This is the rotating shaft of a submerged 12 V trolling motor, which drives the propeller directly: 3.5 N m at 1,200 rpm, with 200 N of thrust forward. Measure forward from the inner face of the aft bush.

- Bushes, bored 10 mm: from 0 back to -16, and from 172 to 188.
- A 2 mm nylon washer lies on the aft bush and a 4 mm needle thrust bearing, bored 10 mm, on the forward one. End play should be 0.4 to 1.2 mm.
- Commutator, bored 12 mm and 26 mm long, close to the aft washer. Iron core, bored 11.9 mm, from 46 to 146.
- Two lip seals for a 10 mm shaft, between -19.5 and -33.5.
- Propeller, bored 10.1 mm, driven by a 4 mm cross pin at -49. Its bore ends at -56, followed by a 1.6 mm washer and an M8 locknut 9.2 mm high.

Fresh water reaches everything behind the seals. We need 30,000 a year.

The tail runs in water and under lip seals, so I choose stainless 316. The shaft is turned from 12 mm bar and ground, because the seals and bushes need a fine finish.

The middle stays at about 12 mm for the pressed core and commutator. Its two shoulders are 165.2 mm apart. Between the bushes there are 172 mm, less 2 for the washer and 4 for the bearing, which leaves 0.8 mm of end play. The forward shoulder passes the thrust to the needle bearing.

A plain 12 mm middle won't do: the commutator's 12 mm bore would have no interference on it, and the core would have to be forced over 0.1 mm of solid interference for 100 mm. So both seats have straight knurls that measure 0.1 mm more than the bores across their crests: 12.1 mm along the 26 mm next to the aft shoulder, and 12 mm from 46 to 146. Both are ground back to size after knurling. The core goes on from the forward end, where it would still meet 21.6 mm of plain 12 mm shaft ahead of its seat. So the shaft is first turned down to 11.8 mm from 46 to the forward shoulder, and only the seat is knurled up again. That leaves the needle bearing a shoulder 0.9 mm high.

Both journals are 9.97 mm, for 0.03 mm of play in the bushes. The aft one runs on through the seals to the propeller, where a 4.1 mm cross hole takes the drive pin. Torsion there is 18 MPa before the hole's effect, so even a threefold rise is harmless.

The tail is M8, with a 2 mm relief groove behind the thread so that the nut can run right up. It ends at -70, about 3 mm past the nut. The whole shaft is 259 mm long.

CAD program (FreeCAD, mm):

```python
"""Armature shaft. X points forward; the brief's datum, the inner face of the aft bush, is at x = -61."""

import FreeCAD as App
import Part
from FreeCAD import Vector

SHAFT_D, JOURNAL_D, SHAFT_AFT, SHAFT_STEP, SHAFT_FORE, DRIVE_PIN_X = 12, 10, -131, -116.8, 128, -110
SHOULDER_AFT, SHOULDER_FORE = -58.6, 106.6  # they leave 0.8 of end play
JOURNAL = JOURNAL_D - 0.03
NUT_D = 8
RELIEF_ROOT = 6.2
RELIEF_W = 2
DRIVE_PIN_D = 4
COMMUTATOR_L, CORE_X, CORE_L = 26, -15, 100
COMMUTATOR_SEAT_D, NECK_D = 12.1, 11.8  # the core, bored 11.9, passes over the neck to its seat
KNURL_TEETH, KNURL_DEPTH = 38, 0.35  # straight knurls with a pitch of 1, ground back to size
SHAFT_TAIL = [(NUT_D - 1.6, SHAFT_AFT), (NUT_D, SHAFT_AFT + 0.8), (NUT_D, SHAFT_STEP - RELIEF_W),
              (RELIEF_ROOT, SHAFT_STEP - RELIEF_W), (RELIEF_ROOT, SHAFT_STEP),  # behind the M8 thread
              (9.2, SHAFT_STEP), (JOURNAL, SHAFT_STEP + 1.5), (JOURNAL, SHOULDER_AFT), (COMMUTATOR_SEAT_D, SHOULDER_AFT)]
SHAFT_MIDDLE = [(COMMUTATOR_SEAT_D, SHOULDER_AFT + COMMUTATOR_L), (SHAFT_D, SHOULDER_AFT + COMMUTATOR_L),
                (SHAFT_D, CORE_X + CORE_L), (NECK_D, CORE_X + CORE_L)]
SHAFT_NOSE = [(JOURNAL - 2, SHAFT_FORE), (JOURNAL, SHAFT_FORE - 1), (JOURNAL, SHOULDER_FORE), (NECK_D, SHOULDER_FORE)]


def turned(points):
    """A revolved feature; points are (diameter, place along the X axis)."""
    outline = [Vector(at, d / 2, 0) for d, at in points]
    profile = Part.Face(Part.makePolygon(outline + outline[:1]))
    return profile.revolve(Vector(0, 0, 0), Vector(1, 0, 0), 360)


def knurl_grooves(d, start, length):
    """The grooves of a straight knurl that is d across its crests."""
    r = d / 2
    outline = [
        Vector(start, r + KNURL_DEPTH, 0),
        Vector(start, r, KNURL_DEPTH),
        Vector(start, r - KNURL_DEPTH, 0),
        Vector(start, r, -KNURL_DEPTH),
    ]
    groove = Part.Face(Part.makePolygon(outline + outline[:1])).extrude(Vector(length, 0, 0))
    return Part.makeCompound([
        groove.rotated(Vector(0, 0, 0), Vector(1, 0, 0), i * 360 / KNURL_TEETH)
        for i in range(KNURL_TEETH)
    ])


shaft = turned([(0, SHAFT_AFT), *SHAFT_TAIL, *SHAFT_MIDDLE, *SHAFT_NOSE[::-1], (0, SHAFT_FORE)])
shaft = shaft.cut(knurl_grooves(COMMUTATOR_SEAT_D, SHOULDER_AFT, COMMUTATOR_L))
shaft = shaft.cut(knurl_grooves(SHAFT_D, CORE_X, CORE_L))
drive_pin_hole = Part.makeCylinder((DRIVE_PIN_D + 0.1) / 2, 2 * JOURNAL_D, Vector(DRIVE_PIN_X, 0, -JOURNAL_D))

result = shaft.cut(drive_pin_hole)
Part.show(result)
```
